Worktop under a kiosk's ice maker and dosers, top at z 720. Datum: booth's front left corner in plan, x right, y back.

- 40 mm rails at x 1140 and 1598; pilot holes for 4.2 mm screws at y 300, 1045, 1540.
- Room: aisle x 1120, side posts x 1618, front posts y 137, rear posts y 1578.
- Cabinet x 1165–1565 from y 1450 back; its cables drop straight down.
- Ice maker, 46 kg, on x 1270–1610, y 600–1015; M6 from below at x 1310 and 1550, y 638 and 978.
- Behind the ice maker: foam seal of its air duct, at x 1618 and up to z 1416, squeezed from 12 to 8 mm.
- Doser racks, M5 from above: x 1475 and 1515, y 168 and 536; x 1440 and 1480, y 1060 and 1180.
- Canister stand, M6 into a pad below: x 1328 and 1388, y 1320 and 1380.
- Valve block, 4.2 mm screws: x 1497 and 1563, y 1290.
- Hose and leads: 32 mm grommet at (1540, 1400).
- Washed daily; 100 a year.

Two rails already carry this deck, so I keep it a flat sheet: stainless 304 for the washing, 2 mm thick, laser cut and passivated.

At the rear I cut a bay 404 mm wide, 2 mm clear of the cabinet on each side. Its cables can then drop straight through. The strips left on both sides reach the last rail screws.

Nobody can hold a nut under a doser rack while screwing from above. Those eight holes are 6.4 mm and take pressed-in M5 nuts of hardened stainless, as ordinary ones are too soft to bite into 304. The ice maker and the stand have threads of their own on the far side, so they need only clearance holes of 7 and 8 mm.

The ice maker's rear rests over a rail, but its front edge puts about 200 N on open sheet. Over a 415 mm strip that is 59 MPa, which is safe, with some 3.5 mm of sag. But that much sag tips the machine some 8 mm forward at the top of its duct seal, which is squeezed by only 4 mm, and hot air would leak into the booth. The machine needs packing, up to about 3.5 mm, from its front edge back past the front screws, which would otherwise pull the sheet up behind it. It must stand upright with the screws tight; I'd test the seal then.

CAD program (build123d, mm):

```python
"""Right deck. x and y run from the booth's front left corner; z = 0 is the deck's top, which lies at z 720 in the booth."""

from math import cos, radians, sin
from types import SimpleNamespace as Sizes
from build123d import *

SKIN = 2
TUBE = 40
LEFT, FRONT, RIGHT, REAR = 60, 95, 1660, 1620  # outer faces of the walls
IN_LEFT, IN_FRONT = LEFT + SKIN + TUBE / 2, FRONT + SKIN + TUBE / 2  # centre lines of the frame
IN_RIGHT, IN_REAR = RIGHT - SKIN - TUBE / 2, REAR - SKIN - TUBE / 2
CASTOR_HOLES = 60
DOOR_X = (520, 1120)
RAIL_X = (IN_LEFT + TUBE, DOOR_X[0] - TUBE / 2, DOOR_X[1] + TUBE / 2, IN_RIGHT - TUBE)
DECK_SCREW_Y = (300, 1045, 1540)
CABINET = Sizes(x=1365, z=1087, w=400, h=730, front=1450)
DECK_WAY, VALVES_AT, WARMER_AT = (1540, 1400), (1530, 1290), (1455, 1120)
PILOT = 3.3
CLEAR = 5
CLINCH = {3: (4.2, 6.3, 1.5), 4: (5.4, 7.9, 2), 5: (6.4, 8.7, 2)}  # self-clinching nuts: hole, body, height
ICE_AT = (1270, 808)
ICE_FEET = [(u, v) for u in (40, 280) for v in (-170, 170)]
CANISTER_AT = [(1286, 1350), (1430, 1350)]
STAND_AT = (sum(x for x, _ in CANISTER_AT) / 2, CANISTER_AT[0][1])
TOPPING_AT, GRANULE_AT, DOSER_PITCH = (1490, 352), (1066, 205), 96
DOSER = Sizes(z=980, web=42, wide=94, half=44, flats=45, blank=124, seat=54, seal=62, above=74, tube=90, wall=2, rotor=76, long=73, throat=50, outlet=58, squeeze=0.4, tall=340, short=118)
X, Y, Z = Vector(1, 0, 0), Vector(0, 1, 0), Vector(0, 0, 1)
ADD = Mode.ADD
CUT = Mode.SUBTRACT
AXES = {"x": (Plane.YZ, X), "y": (Plane.XZ, Y), "z": (Plane.XY, Z)}


def ring(pcd, count, start=0):
    return [(pcd / 2 * cos(radians(start + 360 * k / count)), pcd / 2 * sin(radians(start + 360 * k / count))) for k in range(count)]


def square(w, h=None):
    return [(u * w / 2, v * (h or w) / 2) for u in (-1, 1) for v in (-1, 1)]


def across(axis, level):
    plane, way = AXES[axis]
    return Plane(way * level, plane.x_dir, plane.z_dir)


def outline(plane, corners):
    """A closed sketch; a corner's third number is its radius."""
    with BuildSketch(plane) as sketch:
        Polygon(*[c[:2] for c in corners], align=None)
        for c in corners:
            if len(c) > 2 and c[2]:
                fillet(sketch.vertices().sort_by_distance((c[0], c[1], 0))[0], c[2])
    return sketch.sketch


def prism(axis, corners, start, end, mode=ADD):
    extrude(outline(across(axis, start), corners), end - start, dir=AXES[axis][1], mode=mode)


def slab(axis, w, h, r, start, end, at=((0, 0),), mode=ADD):
    """Rectangles with corner radius r, extruded along an axis."""
    with BuildSketch(across(axis, start)) as sketch:
        with Locations(*at):
            if w == h == 2 * r:
                Circle(r)
            elif r:
                RectangleRounded(w, h, r)
            else:
                Rectangle(w, h)
    extrude(sketch.sketch, end - start, dir=AXES[axis][1], mode=mode)


def disc(axis, d, start, end, at=((0, 0),), mode=ADD):
    slab(axis, d, d, d / 2, start, end, at, mode)


def about(centre, spots):
    return [(centre[0] + u, centre[1] + v) for u, v in spots]


def spots_of(frame, spots):
    return [tuple((frame * Pos(u, v, 0)).position)[:2] for u, v in spots]


TOPPING_RACK, GRANULE_RACK, PEARL_RACK = [Pos(*at, DOSER.z) * Rot(Z=turn) for at, turn in ((TOPPING_AT, 180), (GRANULE_AT, 90), (WARMER_AT, 180))]


def doser_row(count):
    return [DOSER_PITCH * (k - (count - 1) / 2) for k in range(count)]


def rack_feet(count):
    return [(x, side * (doser_row(count)[-1] - 8 if count > 1 else 60)) for x in (-25, 15) for side in (-1, 1)]


def deck_screws(rails):
    return [(x, y) for x in rails for y in DECK_SCREW_Y]


x1, y0, y1 = IN_RIGHT - TUBE / 2 - 2, IN_FRONT + TUBE / 2 + 3, IN_REAR - TUBE / 2 - 2
left, right = CABINET.x - CABINET.w / 2 - 2, CABINET.x + CABINET.w / 2 + 2
with BuildPart() as part:
    prism("z", [(DOOR_X[1], y0), (x1, y0), (x1, y1), (right, y1), (right, CABINET.front - 2, 3), (left, CABINET.front - 2, 3), (left, y1 - 10), (DOOR_X[1], y1 - 10)], -SKIN, 0)
    disc("z", CLEAR, -SKIN, 0, deck_screws(RAIL_X[2:]), CUT)
    disc("z", 7, -SKIN, 0, about(ICE_AT, ICE_FEET), CUT)
    disc("z", PILOT, -SKIN, 0, about(VALVES_AT, ring(66, 2)), CUT)
    disc("z", CLINCH[5][0], -SKIN, 0, spots_of(TOPPING_RACK, rack_feet(5)) + spots_of(PEARL_RACK, rack_feet(1)), CUT)
    disc("z", 8, -SKIN, 0, about(STAND_AT, square(CASTOR_HOLES)), CUT)
    disc("z", 32, -SKIN, 0, [DECK_WAY], CUT)

result = part.part
```
